We need the plate that lies behind the wearer's lower back on a load-carrying leg frame. It carries a soft pad, held by hook and loop, and guides two side straps.

Take heights from the ledge it stands on. An upright tube, 30 mm wide and 20 mm deep, passes through the plate, which slides on from above. The tube's front face is 2 mm behind the plane of the pad's rear face. A shoulder yoke slides on the same tube, and at its lowest setting it rests on the plate's top, 217.5 mm up.

The side straps are 25 mm wide and 1 mm thick. They come from behind, slope upward as they leave, and pass to the front 43 mm either side of the tube's middle, about 97 mm up. Their ends lie flat under the pad, where each is sewn to a stay strap of the same webbing. The stay runs out over the plate's side edge and down to the belt, and holds the end against the pull. Each pulls with up to 115 N. Expect sweat, rain and mud. We make 100 a year.

The plate needs a broad face for the pad and a sleeve for the tube in one piece. At 100 a year I sinter it in PA12, which needs no mould.

The sleeve clears the tube by 0.35 mm on each side, so it slides on by hand. Behind the tube its wall is 2.15 mm thick. Long windows in front of and behind the tube save weight.

The plate is 7 mm thick in the middle and 3 mm at the rim. It is 124 mm wide where the straps pass and narrows to 72 mm at the top. Each strap has a slot of 40 × 3.5 mm, longer than the webbing is wide because the strap slopes. About 17 mm of plate remains outside the slot to take the pull. Square edges would chafe the webbing under its pull, so the two edges round which the strap turns there are rounded to 1 mm. A seat 1 mm deep lets the strap's end lie flush under the pad. The stay sewn over it stands 1 mm proud, and the soft pad gives way there. Pockets under the pad leave a 2 mm skin, or 1.5 mm at the panel lines.

The part in build123d (millimetres):

```python
"""Spine plate. z points up, and the ledge it stands on is at z = 21.5; y points forward, to the wearer."""

from build123d import *

WEB_T = 1
WEB_W = 25
PLATE_Y = -101
PLATE_T = 5
HUB_Z = -15
HUB_SCREW_Z = 31
RIB_W = 11
RIB_H = 12
TUBE_W = 30
TUBE_D = 20
TUBE_PLAY = 0.35  # each side, in spine plate and yoke
TUBE_Y = PLATE_Y - PLATE_T - RIB_H - TUBE_D / 2
BACK_Y = -116  # front face of spine plate and yoke
SPINE_FROM, SPINE_TO = HUB_Z + HUB_SCREW_Z + RIB_W / 2, 239  # the plate's foot, on the ledge, and its top
SPINE_OUTLINE = [(44, SPINE_FROM, 0), (44, 58, 20), (62, 92, 20), (62, 138, 20), (36, 180, 30), (36, SPINE_TO, 0)]
SPINE_SLOT_X, SPINE_SLOT_Z, SPINE_SLOT_W, SPINE_STEP, SPINE_WALL = 43, 119, 3.5, 7, 2.5
SPINE_ROUND = 1  # radius of the slots' edges round which the straps turn
SPINE_LINES, LINE_W, LINE_DEPTH = [[(22, 232), (22, 177), (43, 143), (43, 137)], [(43, 93), (43, 89), (27, 60), (27, 26)]], 1, 0.5  # panel lines


def outline(corners, plane=Plane.XY):
    """A face through corners (a, b) or (a, b, radius)."""
    face = Face(Wire.make_polygon([c[:2] for c in corners]))
    for c in corners:
        if len(c) > 2 and c[2]:
            face = face.fillet_2d(c[2], [face.vertices().sort_by_distance((*c[:2], 0))[0]])
    return plane * (face if face.normal_at().Z > 0 else -face)


def both_sides(half):
    return [*half, *[(-c[0], *c[1:]) for c in half[::-1]]]


SIDES = (1, -1)


def back_plane(y):
    """Seen from behind: x to the right, up, and the normal to the rear."""
    return Plane.XZ.offset(-y)


def tube_room(top):
    return Solid.make_box(TUBE_W + 2 * TUBE_PLAY, TUBE_D + 2 * TUBE_PLAY, top, Plane((-TUBE_W / 2 - TUBE_PLAY, TUBE_Y - TUBE_D / 2 - TUBE_PLAY, 0)))


def panel_lines(line, y):
    """A narrow face along a rising line (x, z), on each side of the back."""
    corners = [*[(x - LINE_W / 2, z) for x, z in line], *[(x + LINE_W / 2, z) for x, z in line[::-1]]]
    return [outline([(side * x, z) for x, z in corners], back_plane(y)) for side in SIDES]


rear = TUBE_Y - TUBE_D / 2 - SPINE_WALL
with BuildPart() as spine:
    extrude(outline(both_sides(SPINE_OUTLINE), back_plane(BACK_Y)), 3)
    loft([outline(both_sides([(x - inset, z, r) for x, z, r in SPINE_OUTLINE]), back_plane(BACK_Y - w)) for inset, w in ((6, 3), (10, SPINE_STEP))], ruled=True)
    extrude(outline(both_sides([(19, BACK_Y - 1), (17.2, rear + 2), (15, rear)]), Plane.XY.offset(SPINE_FROM)), SPINE_TO - SPINE_FROM)
    add(tube_room(SPINE_TO), mode=Mode.SUBTRACT)
    extrude([face for line in SPINE_LINES for face in panel_lines(line, BACK_Y - SPINE_STEP)], -LINE_DEPTH, mode=Mode.SUBTRACT)
    with BuildSketch(back_plane(rear)):  # windows on the tube
        with Locations((0, 176), (0, 72)):
            RectangleRounded(13, 88, 4)
    extrude(amount=-4, mode=Mode.SUBTRACT)
    with BuildSketch(back_plane(BACK_Y)):  # slots for the side straps
        with Locations((SPINE_SLOT_X, SPINE_SLOT_Z - 4), (-SPINE_SLOT_X, SPINE_SLOT_Z - 4)):
            SlotOverall(40, SPINE_SLOT_W, rotation=90)
    extrude(amount=SPINE_STEP, mode=Mode.SUBTRACT)
    with BuildSketch(back_plane(BACK_Y)):  # seats for the straps' ends
        with Locations((SPINE_SLOT_X + 12, SPINE_SLOT_Z), (-SPINE_SLOT_X - 12, SPINE_SLOT_Z)):
            Rectangle(24, WEB_W + 2)
    extrude(amount=WEB_T, mode=Mode.SUBTRACT)
    edge = SPINE_SLOT_X + SPINE_SLOT_W / 2
    for y, way, z, high in ((BACK_Y - WEB_T, 1, SPINE_SLOT_Z, WEB_W + 2), (BACK_Y - SPINE_STEP, -1, SPINE_SLOT_Z - 4, 36)):  # round edges for the straps, in the seats and behind
        corner = [(edge - 1, y + way), (edge - 1, y - 2 * way), (edge, y - 2 * way), (edge, y, SPINE_ROUND), (edge + 2, y), (edge + 2, y + way)]
        extrude([outline([(side * c[0], *c[1:]) for c in corner], Plane.XY.offset(z - high / 2)) for side in SIDES], high, mode=Mode.SUBTRACT)
    with BuildSketch(back_plane(BACK_Y)):  # pockets under the pad
        add([outline([(side * x, z, 1.5) for x, z in ((20, 28), (31, 28), (31, 59), (39, 75), (39, 153), (24, 178), (24, 234), (20, 234))]) for side in SIDES])
        with Locations((0, 176), (0, 72)):
            RectangleRounded(24, 88, 4)
    extrude(amount=SPINE_STEP - 2, mode=Mode.SUBTRACT)

result = spine.part
```
